For the torso of a robot with two arms, 100 of these a year carry the shoulder joints. Behind the joint's output face, which is the datum, the reducer has a 54 mm nose that ends in a shoulder at 9 mm, and six M3 screws on a 63 mm circle must run through this piece and the reducer into a motor housing at 30 mm; an arm's hub turns right at the output face. The torso's front and back plates stand 42 mm before and behind the axis, with holes for M4 screws 5 mm behind the output face, at 38 and 22 mm below the axis and 21 mm above it, and the arm loads the joint with up to 60 N m of turning torque or, stretched out sideways, about 46 N m of bending.

The reducer's nose leaves 9 mm for the plate and the gap to the turning arm. I use 8 mm of 6061-T6 and keep 1 mm free. It is 84 mm deep, so that its edges meet both torso plates and close the frame into a box.

A 54.04 mm bore centres the reducer. The M3 x 30 screws have 3.5 mm of plate under their sunk heads and clamp plate, reducer and motor together.

Six M4 threads sit in the edges, in the middle of the thickness. At 60 N m each side takes 60 / 0.084 = 714 N, or 240 N a screw. With the arm out sideways, the top screw of each side is the worst, at about 420 N. The threads lie clear of the reducer's screws.

Milling from two faces gives the bore its fit and the sunk heads their seats. The top corners are cut off.

The part in CadQuery (millimetres):

```python
"""Shoulder plate. The origin lies on the joint's axis in the middle of the torso: the output face is at x = 134 and looks along +x, the torso's front is at -y, and z points up."""

import cadquery as cq

PITCH_X = 134
NOSE, CASE_PCD = 54, 63
MOUNT_T = 8
FRAME_Y, FRAME_T = 42, 6
THREADS = {3: (0.5, 3.4, 6.2), 4: (0.7, 4.5, 7.6)}  # thread less core, clearance, counterbore

inner = cq.Workplane("YZ", origin=(PITCH_X - 1 - MOUNT_T, 0, 0))
outer = cq.Workplane("YZ", origin=(PITCH_X - 1, 0, 0))
front = cq.Workplane("XZ", origin=(0, -FRAME_Y, 0))
back = cq.Workplane("ZX", origin=(0, FRAME_Y, 0))

plate = (
    inner.polyline([(-FRAME_Y, -44), (FRAME_Y, -44), (FRAME_Y, 28), (24, 39), (-24, 39), (-FRAME_Y, 28)])
    .close()
    .extrude(MOUNT_T)
)

# Bore for the reducer's nose, with a lead-in chamfer
plate = plate.copyWorkplane(outer).hole(NOSE + 0.04)
plate = plate.faces("<X").edges("%CIRCLE").chamfer(0.4)

# Clearance holes and counterbores
_, hole, head = THREADS[3]
plate = plate.copyWorkplane(outer).polarArray(CASE_PCD / 2, 0, 360, 6).cboreHole(hole, head, 4.5)

# Tapped holes, a row in front and one behind, driven toward the middle
SHOULDER_PLATE_SCREWS = [(PITCH_X - 5, z) for z in (-38, -22, 21)]
pitch, reach = THREADS[4][0], 12 - FRAME_T
tapped = (4 - pitch, 4, reach + 2 * pitch, reach + 4 * pitch)  # core, thread, and their depths
plate = plate.copyWorkplane(front).pushPoints(SHOULDER_PLATE_SCREWS).cboreHole(*tapped)
plate = plate.copyWorkplane(back).pushPoints([(z, x) for x, z in SHOULDER_PLATE_SCREWS]).cboreHole(*tapped)

result = plate
```
